This cover closes the rear of a robot joint over its electronics, in a kitchen with oil mist and splashes (IP54).

Datum: the joint's axis where it crosses the barrel's rim, z pointing out of the barrel.

- The rim slants by 15°, high at 0°. There the barrel is 117.2 mm across outside and 109.1 mm inside, and its bore opens outward by 1° a side.
- A soft gasket on the rim is to be squeezed to 1.4 mm.
- Three M3 threaded posts stand on a 36 mm radius at 60°, 180° and 300°, with their tops at z = 19.1 mm. The screws are M3 x 6, with a nylon locking patch and a seal under the head.
- A circuit board, 82 mm across, has its top at z = 4.1 mm. Keep 14 mm free above it.
- Stay below z = 30 mm. Screw heads must not stand proud, nor may water stand on them.
- Staff remove it for service. 4,000 a year.

A cover with a slanted edge, sunk screws and 4,000 pieces a year suits a mould. I use PC-ABS with 2 mm side walls, and 1° of draft on the sides. The top is 2.5 mm thick, and 1.5 mm in a narrow ring where its raised middle ends.

The edge has two jobs. A 2 mm flange presses on the gasket, and a lip inside it reaches 2 mm below the rim. The lip centres the cap and blocks the straight way in for a splash that gets past the gasket.

Each screw sits in a recess 4 mm deep and 7.5 mm wide, enough for an M3 head. The recess runs outward through the side wall, so water drains off. Its floor is 2 mm thick and rests on the post, which leaves 4 mm of the screw in the thread.

Plastic under a small head can crack. At 0.12 N m a screw pulls about 200 N, or 14 MPa under its head, so that is the tightening torque, on top of the drag of the screw's locking patch. The top ends 25 mm above the datum, with a bevelled edge.

The part in CadQuery (millimetres):

```python
"""Shoulder cap. Its z = 0 lies 45.46 mm below the brief's datum, where the joint's axis meets that of its neck."""

import math
import cadquery as cq

CLEAR = {3: 3.4}  # ISO 273
HEX_WASHER = {4: (8, 0.8)}  # ISO 10673 S, captive: diameter, thickness
SPANNER_GAP, CLAMP_RING = {4: 5}, {4: 5.8}  # an open spanner is 4 thick
SHELL_DRAFT = 1  # long walls of housings and caps
CREASE = 1  # step from barrel to collar
RIM_SLANT = 15
BEAD = 0.6
GASKET_GAP = 1.4
SEAL_PLATE = 4  # as wide as its lip seal
POCKET_DEPTH = 12
WEB = 4
CARRIER_AT = 15
CARRIER_THICK = 3
CARRIER_TOP = CARRIER_AT + CARRIER_THICK
SPACER, BOARD = 15, 1.6
BOARD_AT = CARRIER_TOP + SPACER
BOARD_TOP = BOARD_AT + BOARD
CAP_WALL, CAP_RECESS, CAP_NOTCH, CAP_LIP, CAP_CROWN = 2, 4, 7.5, 2, 1

post_r = 36
cap_post = 15

# The joint's frame: z along the axis toward the cap, x along the neck, the origin where the two meet.
d = 114  # collar and neck
out = 78  # to the output face
wall = 4.5
blend = 3  # neck into barrel
back = 15  # to the bulkhead's rear face
bevel = 4  # of the cap
screw = 4  # thread of coupling and gear screws
gear_w = 24  # outer ring of its crossed roller bearing
hat = 3.5  # flange of its flexspline


def rise(length, angle):
    return length * math.tan(math.radians(angle))


r = d / 2
barrel_r = r + CREASE
engaged = screw + 2  # a coupling screw's thread
plate = engaged - HEX_WASHER[screw][1]  # keyhole plate
z_gear = plate + SPANNER_GAP[screw] + CLAMP_RING[screw] - out
z_hat = z_gear + gear_w
z_seat = z_hat + hat + SEAL_PLATE
z_web = z_seat + POCKET_DEPTH + WEB
z_rim = r + blend + 1 - rise(barrel_r, RIM_SLANT)
z_top = back + BOARD_TOP + cap_post + CAP_WALL + CAP_RECESS


def half_section(points):
    """The solid revolved about z from a section through (r, z)."""
    return cq.Workplane("XZ").polyline(points).close().revolve(360, (0, 0, 0), (0, 1, 0))


def cone(bottom_r, top_r, height):
    return half_section([(0, 0), (bottom_r, 0), (top_r, height), (0, height)])


def above_rim(offset):
    """The space above the slanted plane of the rim, from an offset on."""
    return (
        cq.Workplane("XY", origin=(0, 0, z_rim))
        .transformed(rotate=(0, -RIM_SLANT, 0))
        .workplane(offset=offset)
        .rect(200, 200)
        .extrude(150)
    )


def room_r(z):
    """Inside radius of the barrel behind its web."""
    return barrel_r - wall + rise(z - z_web, SHELL_DRAFT)


def cap_inside_r(z):
    low = z_rim - rise(barrel_r, RIM_SLANT) - CAP_LIP
    return room_r(low) - 1.3 - rise(z - low, SHELL_DRAFT)


def cap_notches(grown):
    """The screws' recesses, hanging from the top. They run out through the wall, so that no water stands on the screws."""
    reach = barrel_r - post_r
    width = CAP_NOTCH + 2 * grown
    return (
        cq.Workplane("XY", origin=(0, 0, z_top))
        .polarArray(post_r + reach / 2, 60, 360, 3)
        .slot2D(reach + width, width)
        .extrude(-CAP_RECESS - grown, taper=3)
    )


def make_cap():
    top = z_top
    shoulder = top - CAP_CROWN - bevel
    side = cap_inside_r(shoulder) + CAP_WALL
    crown = side - bevel - 1.5

    body = half_section([
        (0, 0),
        (cap_inside_r(0) + CAP_WALL, 0),
        (side, shoulder),
        (side - bevel, top - CAP_CROWN),
        (crown, top - CAP_CROWN),
        (crown - CAP_CROWN, top),
        (0, top),
    ])
    body = body.edges(cq.selectors.NearestToPointSelector((0, 0, shoulder))).fillet(2)

    bead = cone(
        barrel_r + BEAD + rise(z_rim, SHELL_DRAFT),
        barrel_r + BEAD - rise(top - z_rim, SHELL_DRAFT),
        top,
    ).cut(above_rim(GASKET_GAP + CAP_WALL))
    bead = bead.faces(">Z").edges().fillet(1.8)

    # lip that enters the housing
    lip = (
        cone(room_r(0) - 0.2, room_r(top) - 0.2, top)
        .intersect(above_rim(-CAP_LIP))
        .cut(above_rim(GASKET_GAP))
    )

    ceiling = top - CAP_WALL - CAP_CROWN / 2
    inside = half_section([
        (0, 0),
        (cap_inside_r(0), 0),
        (side - CAP_WALL, shoulder - 1),
        (side - CAP_WALL - (ceiling - shoulder + 1), ceiling),
        (0, ceiling),
    ]).cut(cap_notches(CAP_WALL))

    screw_holes = (
        cq.Workplane("XY", origin=(0, 0, top))
        .polarArray(post_r, 60, 360, 3)
        .circle(CLEAR[3] / 2)
        .extrude(-CAP_RECESS - CAP_WALL)
    )

    return (
        body.union(bead)
        .intersect(above_rim(GASKET_GAP))
        .union(lip)
        .cut(cap_notches(0))
        .cut(inside)
        .cut(screw_holes)
    )


result = make_cap()
```
